The head of a toy figure is a building block that stands on the robot's grooved top. Datum: middle of its underside; x across, y back, z up; mm.
- Block system: 15 grid. Groove: channel 4 across, axis 2.2 under the face, mouth 3. Tenons are 4.09 across and hold by friction.
- Below: two connecting pins at x ±7.5, y 0, with barbed square shanks 3.49 wide over the barbs and 6.6 long, pressed in for good.
- Front: a face plate 30 × 15, with two upright tenons at x ±7.5.
- Top: another block's tenon slides in along x at y 0, z 15.
- Children may also add blocks at the back and the ends.
- The next blocks on the robot start at y 7.5.
- Fitted and removed by hand, many times. 20,000 needed a year.

A face plate of 30 × 15 mm and a neighbour at y 7.5 lead to a block two grid units wide: 30 × 15 × 15 mm.

The tenons are 0.09 mm larger than their channels, so the groove's lips must spring each time. Polyamide takes that repeatedly without cracking, and injection moulding holds the fit.

Six upright grooves run the full height: two in front, two behind and one at each end. They lie along the mould's pull. Only the top groove, which runs across, needs slides.

The pins go into square holes 3.4 mm wide and 7.5 mm deep, which end 3.3 mm below the top groove. A solid block would sink and cool slowly, so it is cored from below between the grooves. The middle pocket stops 1.5 mm short of the top groove; the others leave a 1.5 mm roof. Edges are rounded to 0.7 mm for small hands.

The model, in build123d:

```python
"""Head block."""

import math
from functools import cache
from build123d import *

GRID = 15
GROOVE_D, GROOVE_MOUTH, GROOVE_IN = 4, 3, 2.2  # round channel, its mouth, its axis under the face
PIN_W = 3.4
PIN_R = 0.6
DRAFT = 0.5
WALL = 1.5
BLOCK_R = 0.7
LOW = (Align.CENTER, Align.CENTER, Align.MIN)
CUT = Mode.SUBTRACT


def pads(plans, zs, taper=0, mode=Mode.ADD, corner=0, twin=False):
    """Rectangles (xs, ys) at the first z, extruded to the second; twin repeats them on the other side of x = 0."""
    with BuildSketch(Plane.XY.offset(zs[0])) as plan:
        for xs, ys in plans:
            with Locations(*[(s * sum(xs) / 2, sum(ys) / 2) for s in (1, -1)[:1 + twin]]):
                Rectangle(abs(xs[1] - xs[0]), abs(ys[1] - ys[0]))
        if corner:
            fillet(plan.vertices(), corner)
    return extrude(plan.sketch, amount=zs[1] - zs[0], taper=taper, mode=mode)


def pad(xs, ys, zs, taper=0, mode=Mode.ADD, corner=0, twin=False):
    return pads([(xs, ys)], zs, taper, mode, corner, twin)


def bosses(points, d, span, taper=0, mode=Mode.ADD, plane=Plane.XY):
    """Round bosses or holes, d across at the first end of their span along the plane's normal."""
    rise = span[1] - span[0]
    with BuildPart() as boss:
        with BuildSketch(Plane.XZ):
            far = d / 2 - abs(rise) * math.tan(math.radians(taper))
            Polygon((0, span[0]), (d / 2, span[0]), (far, span[1]), (0, span[1]), align=None)
        revolve(axis=Axis.Z)
    with Locations(*[plane.location * Pos(p) for p in points]):
        add(boss.part, mode=mode)


def both(half):
    return -half, half


def about(middle, size):
    return middle - size / 2, middle + size / 2


@cache
def groove(d=GROOVE_D, mouth=GROOVE_MOUTH, depth=GROOVE_IN):
    """Section of a groove in a face at y = 0 that looks along +y."""
    with BuildSketch() as section:
        with Locations((0, -depth)):
            Circle(d / 2)
        Rectangle(mouth, depth, align=(Align.CENTER, Align.MAX))
    return section.sketch


corner = GRID / 2 - 2.8
with BuildPart() as block:
    Box(2 * GRID, GRID, GRID, align=LOW)
    fillet(block.edges(), BLOCK_R)
    with BuildSketch():
        for s in (1, -1):
            with Locations((-GRID / 2, s * GRID / 2), (GRID / 2, s * GRID / 2)):
                add(groove(), rotation=90 - 90 * s)
            with Locations((s * GRID, 0)):
                add(groove(), rotation=-90 * s)
    extrude(amount=GRID, mode=CUT)
    with BuildSketch(Plane.YZ):
        with Locations((0, GRID)):
            add(groove())
    extrude(amount=GRID, both=True, mode=CUT)
    under_groove = GRID - GROOVE_IN - GROOVE_D / 2 - WALL  # cored from below
    pads([(about(x, PIN_W), about(0, PIN_W)) for x in both(GRID / 2)], (0, GRID / 2), mode=CUT, corner=PIN_R)
    pad(both(4), both(1.9), (0, under_groove), DRAFT, CUT)
    for s in (1, -1):
        pad(both(4), (s * 3.3, s * (GRID / 2 - WALL)), (0, GRID - WALL), DRAFT, CUT)
        bosses([(s * (GRID / 2 + corner), y) for y in both(corner)], 2.8, (0, GRID - WALL), DRAFT, CUT)

result = block.part
```
